Please draw the bolt that an artificial thumb swings on. It also holds bracket, cam and spring together as a unit on the bench, before that unit goes into the hand.

Positions along the bolt, from the wrist face:
- 7.5: seat of an M3 x 10 countersunk screw, which comes from the wrist side and holds the unit in the hand;
- 11 to 12.9: a locating bore of 7 mm in the frame;
- 13 to 28.3: the bracket, bore 5 mm, turning 68 degrees;
- 28.5 to 31.3: a sliding cam, bore 5.1 mm;
- 31.3 to 43: a coil spring, 5.4 mm inside, pushing with up to 168 N;
- 43 to 48: a link tapped M4, then a thin M4 nut, 2 mm high.

The thumb's worst load is 40 N across the bolt's axis, at 120 mm. Sweat can reach it. We build 500 a year.

Everything is round and on one axis, so the bolt is turned from cold-drawn stainless steel 303, which cuts cleanly. Its sulphur lets sweat pit it sooner than 304, so its outside is greased on the bench.

The head, 6.97 mm across and 2 mm long, does two jobs: it retains the bracket and locates the unit in the 7 mm bore. A slot 1 mm wide and 0.8 deep lets a screwdriver turn it on the bench. An M3 thread, 7.6 mm deep, takes the holding screw, which reaches 6.5 mm into it.

The shank is 4.97 mm up to 40.5, so bracket and cam run on one diameter, which also guides most of the spring. Then it steps to M4 and ends at 50.7, which is 0.7 mm beyond the nut.

The thumb's 40 N at 120 mm puts about 130 N on the far support. Beside the bracket that bends the shank with 2.2 N m: about 185 MPa on 4.97 mm. The M4 core has less to bear: at 42, where the thread begins, 0.45 N m bends its 3.14 mm with about 150 MPa, and the spring's 168 N adds about 20. Annealed 303 can yield at about 200 MPa, so the bar must be cold-drawn, with a yield strength of at least 350 MPa.

CAD program (CadQuery, mm):

```python
"""Pivot bolt. z runs along it, from 0 at the wrist face. Screwed into the link, it draws bracket, cam and spring together as one unit; its head locates that unit in the frame's 7 mm bore"""

import cadquery as cq

RUNNING = 0.03
HUB = (13, 28.3)
BOLT_D = 5
BOLT_SEAT_D = 7
CHASSIS_LINK_X = (43, 48)
BOLT_HEAD_X = HUB[0] - 2


def turned(*corners):
    """Revolves an anticlockwise (r, z) outline about z."""
    return cq.Workplane("XZ").polyline(corners).close().revolve(360, (0, 0, 0), (0, 1, 0))


def drill(z, d, depth, sink):
    """A drilled hole up from z, with its point and a 90 degree countersink."""
    return turned((0, z), (sink / 2, z), (d / 2, z + (sink - d) / 2), (d / 2, z + depth), (0, z + depth + 0.3 * d))


LOCK_NUT = (4, 7, 2)  # ISO 4035: thread, across flats, height
BOLT_END, BOLT_SLOT, BOLT_TAP = CHASSIS_LINK_X[1] + LOCK_NUT[2] + 0.7, (1, BOLT_HEAD_X + 0.8), 7.6
BOLT_R, BOLT_HEAD_R = (BOLT_D - RUNNING) / 2, (BOLT_SEAT_D - RUNNING) / 2
BOLT = [(1.5, BOLT_END), (2, BOLT_END - 0.5), (2, CHASSIS_LINK_X[0] - 2), (BOLT_R, CHASSIS_LINK_X[0] - 2.5), (BOLT_R, HUB[0]), (BOLT_HEAD_R, HUB[0]), (BOLT_HEAD_R, BOLT_HEAD_X + 0.3), (BOLT_HEAD_R - 0.3, BOLT_HEAD_X)]

result = (
    turned((0, BOLT_HEAD_X), *BOLT[::-1], (0, BOLT_END))
    .cut(drill(BOLT_HEAD_X, 2.5, BOLT_TAP + 1.5, sink=3.4))
    .cut(cq.Workplane("XY", origin=(0, 0, BOLT_HEAD_X)).circle(3 / 2).extrude(BOLT_TAP))
    .cut(cq.Workplane("XY").box(10, BOLT_SLOT[0], BOLT_SLOT[1], centered=(True, True, False)))
)
```
